A plug-in breaker box slides into a bay of a motor control centre. This part is its left side. X runs right from the box's left face, Y forward from the bay's rear plane, Z up from the box's underside.
- Bay: its side stands at X -2.5, its opening is 372 mm high, and the closed door's edge is at Y 169.
- Top and bottom pans: permanently joined by side laps whose outer faces are at X 1.5, from Z 0 to 16 and 352 to 368, Y 4 to 164.
- Back plate: rear face at Y 1.5, left edge at X 3.5, held by an M6 screw from the front at X 13.5, Z 333.
- Cabinet: an M6 retaining and earthing screw at X 13.5, Z 35.
- Other parts behind the plate start at X 52.
- Pulling the box off the bus presses the plate rearward; allow 180 N on this side.
- Indoors, handled by hand; 3,000 a year.

One sheet can close the side and also reach behind the back plate, so the wall is 1.5 mm DC01, laser cut with a single bend. At 3,000 a year that needs no special tool. It is painted after welding.

The wall is 368 mm high and 168 mm deep, 1 mm short of the door's edge. Its 24 mm rear flange lies behind the back plate and takes the pull. Spread over the height, 180 N at the flange's edge gives 180 x 22.5 / (368 x 1.5² / 6) = 29 MPa at the bend. The 1.5 mm inside radius ends at X 3, so the plate's edge at X 3.5 clears it.

The upper hole is 8.7 mm, for a clinch nut, so its screw can be tightened from the front alone. The nut's body stands 4 mm behind the flange and the screw's end 5.1 mm, so the bay must be open there. The lower one is 7 mm, clearance for the cabinet's M6 screw. Paint keeps that screw from earthing the wall directly. The wall is earthed through the clinch nut, whose screw has a toothed washer that bites into the back plate; the nut's thread must be free of paint, and the cabinet's screw needs a toothed washer on the plate too.

Between 25 and 263 mm up, the front is cut back to a depth of 103 mm, leaving a hooked tab above and below. Outer cut edges are broken 0.3 mm for the hands. That alone would leave the corners between them sharp, and the tabs' tips stand free at the front, so each free corner, the rear flange's two included, is rounded to 2 mm in the laser's path. The four inner corners of the cut-back stay square, as no hand meets a point there.

The model, in build123d:

```python
"""Left wall. Y runs rearward here, so the brief's Y 168 is -168."""

from build123d import *

ADD = Mode.ADD
CUT = Mode.SUBTRACT
T = 1.5
EDGE_BREAK = 0.3  # on the outer cut edges; the holes stay square
FREE_R = 2  # on the corners that stand free
BOX_H = 368
BOX_D = 168
REAR_FLANGE = 24
CORNER_X = 13.5
CORNER_Z = 35
CUT_BACK = [(-BOX_D, 255), (-116, 255), (-116, 263), (-103, 263), (-103, 25), (-116, 25), (-116, 33), (-125, 39), (-BOX_D, 39)]


def rod(points, d, lo, hi, mode=ADD, plane=Plane.XY):
    with BuildSketch(plane.offset(lo)) as plan, Locations(*points):
        Circle(d / 2)
    extrude(plan.sketch, hi - lo, dir=plane.z_dir, mode=mode)


def holes(points, d, plane=Plane.XY):
    rod(points, d, -500, 500, CUT, plane)


def outline(points, r=0):
    with BuildSketch() as plan:
        Polygon(*points, align=None)
        if r:
            fillet(plan.vertices(), r)
    return plan.sketch


def prism(points, lo, hi, mode=ADD, plane=Plane.XY, r=0):
    extrude(plane.offset(lo) * outline(points, r), hi - lo, dir=plane.z_dir, mode=mode)


def bent(points, t, lo, hi, plane=Plane.YZ, r=None):
    """Sheet of thickness t along a middle line, with inside radius r."""
    with BuildSketch(plane.offset(lo)) as section:
        with BuildLine():
            middle = Wire(FilletPolyline(*points, radius=(r or t) + t / 2, mode=Mode.PRIVATE).edges())
            add(middle.offset_2d(t / 2, side=Side.LEFT))
        make_face()
        add(Face(middle.offset_2d(t / 2, side=Side.RIGHT)))
    extrude(section.sketch, hi - lo, dir=plane.z_dir)


def wall(hand):
    with BuildPart() as p:
        bent([(hand * T / 2, -BOX_D), (hand * T / 2, -T / 2), (hand * REAR_FLANGE, -T / 2)], T, 0, BOX_H, Plane.XY)  # rear flange
        holes([(hand * CORNER_X, BOX_H - CORNER_Z)], 8.7, Plane.XZ)
        holes([(hand * CORNER_X, CORNER_Z)], 7, Plane.XZ)  # for the cabinet's M6 retaining and earthing screw
    return p.part


def left_wall():
    with BuildPart() as p:
        add(wall(1))
        prism(CUT_BACK, 0, T, CUT, Plane.YZ)
        free = [edge for edge in p.edges() if abs(edge.length - T) < 0.001 and round(edge.center().Z) in (0, 33, 39, 255, BOX_H)]
        fillet(free, FREE_R)  # the cut-back's inner corners, at Z 25 and 263, stay square
    return p.part


sheet = left_wall()
t = T
open_holes = ()

corners = sheet.edges().filter_by(lambda edge: abs(edge.length - t) < 0.001)
cuts = sheet.faces().filter_by(lambda face: any(edge in corners for edge in face.edges()))
rims = [edge for edge in cuts.edges() if edge not in corners and (not edge.is_closed or round(2 * edge.radius, 1) in open_holes)]

result = chamfer(rims, EDGE_BREAK)
```
